- Job: the last mechanical limit of a robot's waist. A dog on the turning shoulder runs into this piece, which stands in the fixed base.
- Heights are from the floor, radii from the waist axis.
- Held sideways between two pairs of ribs 30.3 mm apart, at heights 108 to 130 and 165 to 190.
- A carrier lies against its outer face at radius 112, with M6 screws at heights 125 and 165.
- The dog's nose is 12 mm wide, spans radius 94 to 110 and hangs from height 291 down to 281. Contact is due with its middle 9° from the bar's.
- 4.9 kN at the nose must leave no bend. A runaway brings about 510 J, which has to be absorbed without a fracture.
- Damage must show through a 16 mm window at height 246.
- 300 a year, indoors.

The piece must be stiff at 4.9 kN and then give way without snapping, so I want ductile steel, hot-rolled and not cold-drawn. A 30 mm flat may come from the rolls 0.75 mm too wide, and then won't enter the 30.3 mm between the ribs. So hot-rolled S355 flat, 20 × 40 mm, is sawn to 180 mm, milled on both edges to a width of 30 mm, +0 / -0.1, and zinc-plated. The 30 mm side lies along the blow and fills the ribs.

The nose pushes about 95 mm above the upper ribs: 4900 × 95 / (20 × 30² / 6) = 155 MPa, under half of yield. Fully plastic, the section carries 4500 mm³ × 345 MPa = 1.55 kN m, or just over 16 kN at the nose, and bends on from there.

The foot stands at height 110, so the top at 290 overlaps the nose by 9 mm and clears the shoulder by 1. At 9° the nose's inner corner is 94 × sin 9° - 6 × cos 9° = 8.8 mm from the middle, so the last 12 mm are milled to 18 wide. Two M6 threads take the carrier. A shallow 5 mm hole at height 246 sits in the middle of the window until the bar bends.

The model, in FreeCAD:

```python
"""Stop bar."""

import FreeCAD as App
import Part
from FreeCAD import Vector

PITCH = {3: 0.5, 4: 0.7, 5: 0.8, 6: 1, 8: 1.25, 10: 1.5, 12: 1.75}
STOP_BAR = (20, 30, 180)
STOP_TIP = (18, 12)
STOP_FOOT_Z = 110
STOP_BAR_SCREWS = [(0, 125), (0, 165)]
SIGHT_Z = 246


def drilled(level, depth, spot, d):
    """A hole along +x from a level, with the cone of the drill's point beyond its depth."""
    y, z = spot
    hole = Part.makeCylinder(d / 2, depth, Vector(level, y, z), Vector(1, 0, 0))
    point = Part.makeCone(d / 2, 0, d * 0.182, Vector(level + depth, y, z), Vector(1, 0, 0))
    return hole.fuse(point)


def tapped(level, depth, spot, thread):
    """A thread at its full diameter, with the deeper hole that is drilled first."""
    y, z = spot
    pilot = drilled(level, depth + 2.5 * PITCH[thread], spot, thread - PITCH[thread])
    return pilot.fuse(Part.makeCylinder(thread / 2, depth, Vector(level, y, z), Vector(1, 0, 0)))


# Its foot stands on z = 0, and its outer face looks to -x.
(thick, wide, long), (tip, high), cutter = STOP_BAR, STOP_TIP, 10
bar = Part.makeBox(thick, wide, long, Vector(-thick / 2, -wide / 2, 0))

# shoulders of the tip
for y in (tip / 2, -tip / 2 - cutter):
    bar = bar.cut(Part.makeBox(thick + 2, cutter, high + 1, Vector(-thick / 2 - 1, y, long - high)))

# holder
for y, z in STOP_BAR_SCREWS:
    bar = bar.cut(tapped(-thick / 2, 14, (y, z - STOP_FOOT_Z), 6))

# witness hole
bar = bar.cut(drilled(-thick / 2, 2, (0, SIGHT_Z - STOP_FOOT_Z), 5))

result = bar.removeSplitter()
Part.show(result)
```
